The base of a benchtop gel imager needs a cover that also carries the dark cabinet above. Measure x forward from a line 152 mm ahead of the rear face, y from the middle and z from the bench. The base is 356 mm wide in 1.21 mm steel, its side walls end at z = 97, and its front lands, 10 mm wide, lie at x = 129. The bulkhead has two 12 mm tabs at x = -102, y = ±100. The cabinet's flanges bolt down with M4 at x = -75 and 95, y = ±151, and its back and the rear panel share M4 screws at x = -141, y = ±100. A camera above looks at a 160 x 200 mm window centred on x = 3, which hands must also reach. Cables rise at x = -114.5, y = 0 through an 18 mm grommet. The drawer's foam presses on the front between z = 83 and 95.5. Lifting by the cabinet puts 200 N on the joint; 300 a year.

The part closes a welded steel base, so it is the same 1.21 mm DC01 sheet, laser cut, bent once and welded in. It lies between the side walls with its top flush at 97, and its front corners rest on the base's lands.

The front edge turns down 8 mm. That stiffens the edge and gives the drawer's foam a flat strip of about 5 mm; a bare 1.21 mm edge would lie just above the foam and seal nothing. Small reliefs at both ends of the bend keep it from tearing.

The opening is 200 x 240 mm, 20 mm beyond the window on every side, so that it stays out of the picture and leaves room for fingers. Its corners have a 6 mm radius.

Four 5.4 mm holes take clinched M4 nuts for the cabinet, about 50 N each when the instrument is lifted. Two slots, 0.2 mm larger than the bulkhead's tabs, place it and are then welded shut. The cut edges are broken 0.3 mm, since hands reach through.

The part in CadQuery (millimetres):

```python
"""Deck."""

import cadquery as cq

T = 1.21
BEND = 1.5
CORNER, SEAM = T + BEND, 0.2
EDGE_BREAK = 0.3  # brushed on the panels whose cut edges a hand meets
M4_CLEAR = 4.5
M4_CLINCH = 5.4
RISER_HOLE = 18
SIDES = (-1, 1)
REAR = -152
HALF = 178  # width
DECK = 97
BASE_FRONT = 129
DECK_LIP = 8
BULKHEAD = -102
TAB = 12
TAB_Y = 100
LAND = 10
SIDE = 136
FOOT = 22
OPENING_HALF = 120
AXIS = 3

BACK_SCREWS = [(REAR + 11, s * 100) for s in SIDES]
FOOT_SCREWS = [(x, s * (SIDE + 15)) for x in (-75, 95) for s in SIDES]
DECK_GROMMET = (-114.5, 0)

lip, relief = HALF - LAND - SEAM, BASE_FRONT - CORNER - BEND

front = (
    cq.Workplane("XZ")
    .moveTo(BASE_FRONT, DECK - DECK_LIP)
    .lineTo(BASE_FRONT, DECK - CORNER)
    .tangentArcPoint((BASE_FRONT - CORNER, DECK), relative=False)
    .lineTo(BASE_FRONT - FOOT, DECK)
    .lineTo(BASE_FRONT - FOOT, DECK - T)
    .lineTo(BASE_FRONT - CORNER, DECK - T)
    .tangentArcPoint((BASE_FRONT - T, DECK - CORNER), relative=False)
    .lineTo(BASE_FRONT - T, DECK - DECK_LIP)
    .close()
    .extrude(lip, both=True)
)

notch = cq.Workplane(origin=(relief, 0, DECK - T)).box(
    FOOT, 2 * (lip + BEND), T, centered=(False, True, False)
)
opening = (
    cq.Workplane(origin=(AXIS, 0, DECK - T))
    .box(200, 2 * OPENING_HALF, T, centered=(True, True, False))
    .edges("|Z")
    .fillet(6)
)
plate = (
    cq.Workplane(origin=(REAR, 0, DECK - T))
    # its front corners lie on the base's lands
    .box(BASE_FRONT - REAR - 0.5, 2 * (HALF - T), T, centered=(False, True, False))
    .cut(notch)
    .cut(opening)
)

deck = (
    front.union(plate)
    .edges("|Z")
    .filter(lambda edge: abs(edge.Center().x - relief) < SEAM)
    .fillet(T / 2)
)


def on_rim(edge):
    """Both rims of the cut faces: neither across the sheet nor along the bend."""
    across = abs(edge.Length() - T) < 0.01
    along_bend = (
        abs(edge.Length() - 2 * lip) < 0.01
        and edge.Center().z > DECK - DECK_LIP + 0.01
    )
    return not across and not along_bend


deck = deck.edges().filter(on_rim).chamfer(EDGE_BREAK)

# round and square holes stay sharp for what is clinched, snapped or welded into them
deck = (
    deck.copyWorkplane(cq.Workplane(origin=(0, 0, DECK)))
    .pushPoints(BACK_SCREWS)
    .hole(M4_CLEAR)
    .pushPoints(FOOT_SCREWS)
    .hole(M4_CLINCH)
    .pushPoints([DECK_GROMMET])
    .hole(RISER_HOLE)
    # slots place the bulkhead, and are welded shut with its tabs
    .pushPoints([(BULKHEAD - T / 2, s * TAB_Y) for s in SIDES])
    .rect(T + SEAM, TAB + SEAM)
    .cutThruAll()
)

result = deck
```
